Each push handle of our pit trolley stands loose in a holder and is drawn out by hand when the fitter needs it as a pump lever. Please design the holder. Its foot stands on a flat plate, which is the datum. Ahead of it is a flat steel face, at least 180 mm high, to fix it to. The handle is a 25 mm square tube that rests on the plate; its grip begins 459 mm up and the hand pushes at about 500 mm with up to 200 N. The handle mustn't rattle about much or jam with dirt. Water will run in from above. There are two on a trolley, 40 a year.

The holder is a length of square S235 tube, 30 × 30 with a 2 mm wall, so the 25 mm handle has a 26 mm hole: half a millimetre each side, enough to draw it out when dirty. The weld seam inside ordinary tube can take up that half millimetre and jam the handle, so the tube must be ordered with its inner seam removed.

Depth keeps it steady. At 287 mm the 1 mm of total play lets the handle lean by 0.2 degrees, under 2 mm at the hand. A 200 N push at 500 mm acts 213 mm above the mouth, and the handle answers with only about 150 N at its foot. The mouth also stays well below the grip.

Sawing to length is nearly all the work. One 5 mm hole, 10 mm above the foot, lets out all but the last 7.5 mm of water.

The model, in CadQuery:

```python
"""Handle socket. It lies along X: its foot, on the plate, is x = 0, and X points up. The drain is in the +Z side, which must not be the side against the steel face."""

import cadquery as cq

VENT_D = 5  # drain
SOCKET = 30
SOCKET_H = 287
HANDLE_WALL = 2
HANDLE_R = 3


def rounded_bar(w, h, r, length):
    """A solid bar along X: w along Y, h along Z."""
    return cq.Workplane("YZ").rect(w, h).extrude(length).edges("|X").fillet(r)


bore = SOCKET - 2 * HANDLE_WALL
drain = (
    cq.Workplane("XY", origin=(2 * VENT_D, 0, SOCKET / 2))
    .circle(VENT_D / 2)
    .extrude(-2 * HANDLE_WALL)
)

socket = (
    rounded_bar(SOCKET, SOCKET, HANDLE_R, SOCKET_H)
    .cut(rounded_bar(bore, bore, HANDLE_R - HANDLE_WALL, SOCKET_H))
    .cut(drain)
)

result = socket
```
